This is the face of the exhibit: the flat front that closes the hull and holds the big round window. One is needed.

All sizes are from the hull's axis, seen from the front. Behind it is a flange, 120 mm wide and 60 mm along the foot, whose outer edge has a radius of 760 mm and below runs straight down at ±612 mm to 628 mm under the axis. It takes M10 bolts on a radius of 738 mm, every 18° from 36° below horizontal on one side, over the top, to the same place on the other.

The window's centre is 157 mm above the axis. Its surround has an 850 mm bore and sixteen M8 screws on a 449 mm radius, the first level with the centre. Rubber trim lines the opening.

Surround and window hang on the front and weigh about 13 kg. One fitter carries the bare plate to the bench: 25 kg at most. Dry gallery, painted.

The outline follows the flange, so no edge of the frame behind shows: a disc of 760 mm radius that runs into a straight skirt at ±612 mm. What is left to choose is mostly thickness. The plate has about 1.2 m² of metal once the window is cut out. In 5052 aluminium, 6 mm weighs 19 kg and 8 mm nearly 26 kg, over what one fitter may carry. The flange supports the rim all round and the window's surround stiffens the opening, so I take 6 mm.

The laser cuts everything in one go, from one side: the 850 mm opening, fifteen 11 mm holes for the M10 bolts and sixteen 9 mm holes for the M8 screws. That clearance lets the plate find its place on a welded flange. Between the opening and the screw holes 19.5 mm of metal remain, enough for the trim to lie on.

The part in CadQuery (millimetres):

```python
"""Bow plate, seen from the front with Y up. The origin lies 678 mm below the hull's axis, and the plate's back is z = 0."""

import math
import cadquery as cq

CLEAR = {3: 3.4, 4: 4.5, 5: 5.5, 6: 6.6, 8: 9, 10: 11, 12: 13.5}
RAIL = 50
HULL_Z, BOW_R, SKIRT_X, BOW_T = 678, 760, 612, 6
BOLT_R, BOLT_ANGLES = 738, range(-36, 217, 18)
PORT_Z, PORT_R = 835, 425
RING_SCREW_R = 449
RING_SCREWS = 16


def polar(r, angle, x=0, y=0):
    return x + r * math.cos(math.radians(angle)), y + r * math.sin(math.radians(angle))


def circle_of(r, count, start=0, x=0, y=0):
    return [polar(r, start + 360 * k / count, x, y) for k in range(count)]


def bow_shape():
    """The round bow with its skirt."""
    z = HULL_Z - math.sqrt(BOW_R**2 - SKIRT_X**2)
    return (
        cq.Workplane("XY")
        .moveTo(-SKIRT_X, z)
        .lineTo(-SKIRT_X, RAIL)
        .lineTo(SKIRT_X, RAIL)
        .lineTo(SKIRT_X, z)
        .threePointArc((0, HULL_Z + BOW_R), (-SKIRT_X, z))
        .close()
    )


BOLT_SPOTS = [polar(BOLT_R, a, 0, HULL_Z) for a in BOLT_ANGLES]
RING_SPOTS = circle_of(RING_SCREW_R, RING_SCREWS, y=PORT_Z)

result = (
    bow_shape()
    .extrude(BOW_T)
    .pushPoints([(0, PORT_Z)])
    .circle(PORT_R)
    .cutBlind(BOW_T)
    .pushPoints(BOLT_SPOTS)
    .circle(CLEAR[10] / 2)
    .cutBlind(BOW_T)
    .pushPoints(RING_SPOTS)
    .circle(CLEAR[8] / 2)
    .cutBlind(BOW_T)
)
```
